Every terminal on the transformer needs a small white plate to carry its number, readable from above. We use six per unit, so 60,000 a year.

The plate is pushed by hand into a socket in the housing's top face and must stay there through transport, without adhesive. The socket is 4.4 mm wide and 1.8 mm from front to back, with straight walls for 2.5 mm.

Measured from the socket's centre, the next terminal's socket is 7.5 mm to the side. The screwdriver hole begins 2.9 mm behind and must stay clear. The housing's top face ends 2.2 mm ahead, where it slopes down to the front, and the plate may overhang that edge slightly. The plate may stand up to 1.5 mm above the housing.

Socket widths vary a little from mould to mould. The plastic must be V-0, since live clamps lie just below.

The writing area should be as large as the neighbours allow. At 7.1 mm wide the plates leave 0.4 mm between them, and at 4.6 mm deep they stay 0.6 mm clear of the screwdriver hole. The plate is 0.9 mm thick with rounded top edges.

It is moulded in white PA6 V0 in one piece with a peg, 2.5 mm long. The peg itself is loose in the socket, at 4.2 x 1.6 mm. Holding is left to one narrow rib on each end, 0.6 mm wide, which brings the width to 4.7 mm.

In a 4.4 mm socket each rib is squeezed by 0.15 mm. A thin rib crushes easily, so it takes up the variation between moulds, where a full-width press fit would be either loose or too stiff for a thumb. The ribs taper over the last 0.6 mm to start the peg.

The part in build123d (millimetres):

```python
"""Marker."""

from build123d import *

DRAFT = 0.5
MARKER_W = 7.1
MARKER_L = 4.6
MARKER_T = 0.9
PEG_W, PEG_L, PEG_H, PEG_RIB, PEG_TIGHT = 4.4, 1.8, 2.5, 0.6, 0.3


def both_sides(half):
    """A symmetric outline from its right half."""
    return half + [(-u, *rest) for u, *rest in reversed(half) if u]


def outline(corners, plane=Plane.XY):
    """A sketch through corners (u, v) or (u, v, radius)."""
    with BuildSketch(plane) as sketch:
        with BuildLine():
            Polyline([c[:2] for c in corners], close=True)
        make_face()
        for u, v, radius in (c for c in corners if len(c) == 3):
            fillet(sketch.vertices().sort_by_distance((u, v, 0))[0], radius)
    return sketch.sketch


def pad(width, y0, y1, z0, z1, xs=(0,), taper=DRAFT, mode=Mode.ADD):
    """Rectangular pads or pockets that start at z0 and narrow toward z1."""
    with BuildSketch(Plane((0, (y0 + y1) / 2, z0), (1, 0, 0), (0, 0, z1 - z0))) as sketch:
        with Locations([(x, 0) for x in xs]):
            Rectangle(width, abs(y1 - y0))
    extrude(sketch.sketch, abs(z1 - z0), taper=taper, mode=mode)


with BuildPart() as marker:
    with BuildSketch():
        RectangleRounded(MARKER_W, MARKER_L, 0.5)
    extrude(amount=MARKER_T)
    fillet(marker.edges().group_by(Axis.Z)[-1], 0.3)
    pad(PEG_W - 0.2, 0.1 - PEG_L / 2, PEG_L / 2 - 0.1, 0, -PEG_H, taper=0)
    x = (PEG_W + PEG_TIGHT) / 2
    crush_ribs = both_sides([(x, 0), (x, 0.6 - PEG_H), (PEG_W / 2 - 0.1, -PEG_H)])
    extrude(outline(crush_ribs, Plane.XZ), PEG_RIB / 2, both=True)

result = marker.part
```
